Pairs of these anchors hold hydraulic cylinders to a tunnelling rig's frames and boom links; a single one also serves the towing pin. Measured from the centre of the 60 mm pin, the steel face that it stands on lies 125 mm away. The cylinder's eye is 94 mm wide and turns between the pair with 2 mm of play.

The worst place is under a boom. There the cylinder pushes with 422 kN, shared by the pair, at up to 56° from the line between pin and foot. The pin must not turn: a flag on the pin's end takes an M10 screw 48 mm from the pin's centre, toward the foot. Make 600 a year.

One plate pattern for every place keeps cutting and stock simple, so I size it for the boom: 211 kN each. It is profile-cut from 25.4 mm S355, with a 65 mm radius round the pin and straight flanks widening to a 180 mm foot.

The foot matters most. At 56° the cross force is 175 kN on 125 mm, or 22 kNm. On a section of 25.4 × 180 mm that bends with 160 MPa, and the direct load adds 26. A parallel lug, 130 mm wide, would see over 300 MPa from bending alone.

At the hole the pin presses with 211,000 / (60 × 25.4) = 138 MPa. The tapped M10 hole for the flag lies on the centreline toward the foot, where bending is least, with 13 mm of steel between it and the pin.

The model, in CadQuery:

```python
"""Cylinder lug."""

from math import acos, atan2, cos, hypot, sin
import cadquery as cq

T25 = 25.4
EYE_PIN = 60
FLAG_REACH = 18
LUG_REACH = 125
EYE_RADIUS = 65
HALF_WIDTH = 90

# where the straight sides run into the round eye
angle = acos(-EYE_RADIUS / hypot(LUG_REACH, HALF_WIDTH)) - atan2(HALF_WIDTH, LUG_REACH)
tx, ty = EYE_RADIUS * cos(angle), EYE_RADIUS * sin(angle)

result = (
    cq.Workplane("XY")
    .moveTo(-LUG_REACH, -HALF_WIDTH)
    .lineTo(tx, -ty)
    .threePointArc((EYE_RADIUS, 0), (tx, ty))
    .lineTo(-LUG_REACH, HALF_WIDTH)
    .close()
    .moveTo(0, 0)
    .circle(EYE_PIN / 2)
    # Beside the pin, the tapped hole for its flag.
    .moveTo(-(EYE_PIN / 2 + FLAG_REACH), 0)
    .circle(10 / 2)
    .extrude(T25 / 2, both=True)
)
```
